This post stands at a corner of a welded steel cargo box, beside a drop gate. It joins the lower rail to the top rail, 295 mm above it; both are 30 mm wide. A side sheet lies against its inner face.

It also has to anchor and stow the 5 mm cord that holds the open gate level. The anchor point is 275 mm above the lower rail and 30 mm back from the end of the box. When the gate is shut, the slack cord hangs down beside the post's middle, and a 3 mm thick lug on the gate reaches 17 mm in past the end of the box. Nothing may stick out where crates slide past.

With the gate open and a 50 kg crate on its edge, the cord pulls 500 N, about 48 degrees below level and away from the box: 370 N down, 340 N outward. Water must run out. Yearly need: 800.

A closed tube would hold the box together but leave the cord outside, among the crates. I use a cold-formed channel instead, 30 x 30 x 1.5 mm in S235, with its open side toward the gate. The cord and the gate's lug then share a space 27 mm wide and 28.5 mm deep, and water runs out at the front.

It is sawn square to 295 mm, so it fits between the rails without any trimming. One 5.5 mm hole, drilled through the web in a jig 275 mm up, passes the 5 mm cord, and the knot sits behind it. The loaded cord bends 48 degrees over the hole's edge on the gate's side, and a sharp edge there can chafe it through and drop the gate. Both edges are therefore rounded to a 0.5 mm radius.

The web takes the 340 N outward pull in bending. Its plastic moment is 235 x 1.5² / 4 = 132 N mm per mm, so a point load needs at least 2π times that, 830 N, to push through.

The model, in CadQuery:

```python
"""Corner post. The gate's stay hangs inside it."""

import cadquery as cq

BOX_TOP_Z = 775
FLOOR_Z = 450
BOX_TUBE = 30
CORNER_POST_LENGTH = BOX_TOP_Z - BOX_TUBE - FLOOR_Z
CORNER_POST_WALL = 1.5  # a channel that is open toward the gate
GATE_STAY_HOLE = 5.5
GATE_STAY_ROUND = 0.5  # on both edges of the hole, so that they don't chafe the loaded cord
GATE_STAY_Z = 725

channel = (
    cq.Workplane("XY")
    .box(BOX_TUBE, BOX_TUBE, CORNER_POST_LENGTH, centered=(True, False, False))
    .cut(
        cq.Workplane("XY", origin=(0, CORNER_POST_WALL, 0))
        .box(BOX_TUBE - 2 * CORNER_POST_WALL, BOX_TUBE, CORNER_POST_LENGTH, centered=(True, False, False))
    )
)
hole = (
    cq.Workplane("XZ", origin=(0, 0, GATE_STAY_Z - FLOOR_Z))
    .circle(GATE_STAY_HOLE / 2)
    .extrude(-CORNER_POST_WALL)
)

result = channel.cut(hole).edges("%CIRCLE").fillet(GATE_STAY_ROUND)
```
